The whole load of a 3 t hoist passes through this pin, which ties the last link of the chain to a two-part hook holder. Each half of the holder is 23 mm thick from the joint plane outward, with an 11 mm hole, and leaves 5.5 mm on its side of the plane free for the link; the link is of 9 mm wire and 12 mm wide inside. The pin also has to keep the halves from spreading there, and must come out with ordinary spanners when the chain is changed. It sees 36.8 kN at proof load, rain and dirt; one per hoist, 6,000 a year.

The link's 12 mm opening limits the pin, and 10.8 mm passes with room to move. Each half takes 18.4 kN just inside its edge, about 5.8 mm from the middle, so bending is 18.4 kN × 5.8 mm / 124 mm³ = 860 MPa at proof load. That needs 42CrMo4, hardened and tempered.

A head at one end and an M10 thread for a lock nut at the other clamp the halves together. The full diameter runs from the head to 17 mm beyond the joint plane. The thread starts 3 mm inside the holder's face, so the nut seats on the holder and not on the end of the thread. A 9 mm neck lies between shank and thread, well away from the bending.

The piece is a stepped rod with a head, so it is cold headed. The head is trimmed to a 15 mm hexagon, 6 mm high, and the thread is rolled.

The part in CadQuery (millimetres):

```python
"""Chain pin."""

import math
import cadquery as cq

HOLDER_T = 23
CHAIN_PIN_D = 11


def turned(profile):
    """A round piece from its outside, as (diameter, z) in order."""
    points = [(0, profile[0][1]), *((d / 2, z) for d, z in profile), (0, profile[-1][1])]
    return cq.Workplane("XZ").polyline(points).close().revolve(360, (0, 0, 0), (0, 1, 0))


CHAIN_PIN_HEX = 15
CHAIN_PIN = [(8.4, -HOLDER_T - 14), (10, -HOLDER_T - 13), (10, 3 - HOLDER_T), (9, 3 - HOLDER_T), (9, 5 - HOLDER_T), (CHAIN_PIN_D - 0.2, 6 - HOLDER_T),
             (CHAIN_PIN_D - 0.2, HOLDER_T), (18, HOLDER_T), (18, HOLDER_T + 5), (14.5, HOLDER_T + 6)]  # M10

hexagon = cq.Workplane("XY").polygon(6, CHAIN_PIN_HEX / math.cos(math.pi / 6)).extrude(2 * HOLDER_T, both=True)

result = turned(CHAIN_PIN).intersect(hexagon)
```
